A drone's frame has two decks, and this is the top one. It closes the frame over the arm blocks and carries the flight electronics. Positions are in mm from the body centre, x right and y forward.

- Arm blocks: four, at 35° from the x axis, with M3 bolts at radius 81 and 92. Each block has a flat seat 20.8 wide that ends at a wall at radius 108.2.
- Load: 370 N along each arm, either way, on a hard landing. A knock on a rotor pod, at radius 410, puts 20 N sideways on the arm; the two decks share it.
- Nose bracket: M3 at (±24, 40.5).
- Spacers from the deck below: M3 at (±38, ±30) and (±22, -58).
- Flight board: four rubber mounts, M3, at (±22.5, ±22.5).
- Lead from the flight board to the deck below: 2.4 mm thick, down through the plate at (-11.5, -43).
- Satellite receiver, 28 mm square: M2.5 at (±11, -80), well behind the power wiring.
- Mass counts; 50 are needed a year.

Everything bolts flat against the plate and the arm loads run in its plane, so this is a laser-cut blank in 7075-T6, 1.2 mm thick. The arms are 20 mm wide and run to radius 108, covering the blocks' seats to within 0.2 mm of the end wall. At a bolt hole the section is 16.6 x 1.2 mm, so 370 N gives 19 MPa. The sideways knock bends the arm more: 20 N x 329 mm to the inner bolt, half to each deck, is 3,290 N mm on a section modulus of 80 mm³, or 41 MPa. The alloy yields above 450 MPa.

Behind the rear arms the plate narrows to a tail 32 mm wide, just enough for the receiver's width and its two screws; the receiver overhangs the end by 4 mm. Nothing else loads it there.

Six windows take out metal between the screw positions. The one at (0, -39) also passes the flight board's lead, 2.8 mm clear of its edge, so it must stay open. They stay in the body of the plate, so each arm keeps its full width. All corners have a 3 mm radius. Holes are 3.4 mm for M3 and 2.9 mm for M2.5.

CAD program (FreeCAD, mm):

```python
"""Upper plate."""

import math

import FreeCAD as App
import Part
from FreeCAD import Vector

ARM_SWEEP = 35  # from the cross axis
ARM_ANGLES = (180 - ARM_SWEEP, 180 + ARM_SWEEP, -ARM_SWEEP, ARM_SWEEP)
M25_CLEAR = 2.9
M3_CLEAR = 3.4
PLATE_T = 1.2
PLATE_ARM_W = 20
PLATE_TIP = 108
PLATE_NOSE = 45
PLATE_R = 3
CORNER_BOLTS = (81, 92)
FRAME_SPACERS = [(side * x, y) for x, y in ((38, 30), (38, -30), (22, -58)) for side in (-1, 1)]  # one at each arm's root, and two toward the tail
STACK_PITCH = 45  # M3 board stack on a 45 mm square
STACK = [(sx * STACK_PITCH / 2, sy * STACK_PITCH / 2) for sx in (-1, 1) for sy in (-1, 1)]
NOSE_BOLTS = [(side * 24, 40.5) for side in (-1, 1)]
GPS_AT = (0, -80)
GPS_SCREWS = [(side * 11, GPS_AT[1]) for side in (-1, 1)]


def polar(radius, angle):
    a = math.radians(angle)
    return Vector(radius * math.cos(a), radius * math.sin(a), 0)


def mirrored(half):
    """A closed outline from its half at +x."""
    return half + [(-x, y) for x, y in reversed(half) if x]


def on_arm(angle, along, across=0.0):
    point = polar(along, angle) + polar(across, angle + 90)
    return (point.x, point.y)


CORNER_HOLES = [on_arm(angle, along) for angle in ARM_ANGLES for along in CORNER_BOLTS]
UPPER_HOLES = {M3_CLEAR: CORNER_HOLES + NOSE_BOLTS + FRAME_SPACERS + STACK, M25_CLEAR: GPS_SCREWS}
UPPER_WINDOWS = [((0, 31), 28, 14), ((0, 0), 28, 26), ((0, -39), 32, 16), ((0, -61), 24, 14), *[((side * 26, 0), 12, 22) for side in (-1, 1)]]


def plate_arm(angle, first, last, tip=PLATE_TIP):
    """The corners of a plate's arm, clockwise."""
    half = PLATE_ARM_W / 2
    return [on_arm(angle, first, half), on_arm(angle, tip, half), on_arm(angle, tip, -half), on_arm(angle, last, -half)]


NOSE_CORNER = (PLATE_NOSE - on_arm(ARM_SWEEP, 0, PLATE_ARM_W / 2)[1]) / polar(1, ARM_SWEEP).y


def round_corners(prism):
    """The prism with its upright edges rounded."""
    upright = [e for e in prism.Edges if e.BoundBox.ZLength > PLATE_T / 2]
    return prism.makeFillet(PLATE_R, upright)


def frame_plate(half, windows, holes):
    points = [Vector(x, y, 0) for x, y in mirrored(half)]
    outline = Part.Face(Part.makePolygon(points + points[:1]))
    plate = round_corners(outline.extrude(Vector(0, 0, PLATE_T)))
    cutters = []
    for (x, y), width, length in windows:
        corner = Vector(x - width / 2, y - length / 2, 0)
        cutters.append(round_corners(Part.makeBox(width, length, PLATE_T, corner)))
    for d, places in holes.items():
        for x, y in places:
            cutters.append(Part.makeCylinder(d / 2, PLATE_T, Vector(x, y, 0)))
    return plate.cut(cutters)


tail = [(28, -44), (28, -63), (16, -74), (16, -90)]

result = frame_plate(plate_arm(ARM_SWEEP, NOSE_CORNER, 43) + plate_arm(-ARM_SWEEP, 43, 52) + tail, UPPER_WINDOWS, UPPER_HOLES)
Part.show(result)
```
